Where a fan shaft leaves a 200 °C oven through a fixed sleeve, this part turns with the shaft at 1350 rpm, keeps hot moist air away from the switchgear and takes heat out of the shaft before it reaches the motor. Heights are from the sleeve's upper end: the sleeve is 25 mm outside and 125.5 mm long, and a loose sealing ring, 25 mm across and 1.7 mm thick, lies on it and may lift only a few tenths of a millimetre. The 14 mm stainless shaft has a flat, 6 mm from its axis and 12 mm high, centred at 12 mm; the motor's underside is at 32 mm, and screw heads round the sleeve's foot reach up to 20 mm below its end. We need 600 a year.

The cap has three jobs: hold the seal down, screen the gap and cool the shaft. It is turned from aluminium 6061, which conducts heat about ten times as well as stainless steel.

Its underside runs 2 mm above the sleeve, so the 1.7 mm ring can lift only 0.3 mm. A skirt of 28 mm bore reaches 12 mm down and overlaps the sleeve by 10 mm. Air that passes the ring must turn down through this 1.5 mm gap, where nothing rubs.

The shaft brings up about 16 W/mK x 154 mm² x 150 K / 125.5 mm = 3 W. The skirt is 48 mm outside, with a wall 10 mm thick, and with the collar it offers some 6800 mm² to the air that it stirs.

The collar above is 32 mm across and ends 10 mm below the motor. An M6 set screw through its 9 mm wall bears on the shaft's flat. The skirt stays about 10 mm above the screw heads.

CAD program (OpenSCAD, mm):

```openscad
// Shaft cap. Its skirt overhangs the sleeve without touching; it keeps the seal down, and sheds the shaft's heat below the motor.
// z = 0 is the face over the seal, 2 mm above the sleeve's upper end.

$fn = 96;

HUB_D = 32;
HUB_H = 20;
SET_SCREW_D = 6;
SHAFT_D = 14;
TUBE_D = 25;
SKIRT_D = 48;
SKIRT_H = 12;
SKIRT_GAP = 1.5;

// A turned piece on the motor shaft, with an M6 set screw.
module shaft_collar(outline) {
    difference() {
        rotate_extrude()
            polygon(concat(outline, [
                [HUB_D / 2, HUB_H - 1],
                [HUB_D / 2 - 1, HUB_H],
                [SHAFT_D / 2 + 0.5, HUB_H],
                [SHAFT_D / 2, HUB_H - 0.5]
            ]));
        translate([0, 0, HUB_H / 2])
            rotate([90, 0, 0])
                cylinder(d = SET_SCREW_D, h = HUB_D);
    }
}

inside = TUBE_D / 2 + SKIRT_GAP;
outside = SKIRT_D / 2;

shaft_collar([
    [SHAFT_D / 2, 0],
    [inside, 0],
    [inside, -SKIRT_H],
    [outside, -SKIRT_H],
    [outside, 3],
    [HUB_D / 2, 3]
]);
```
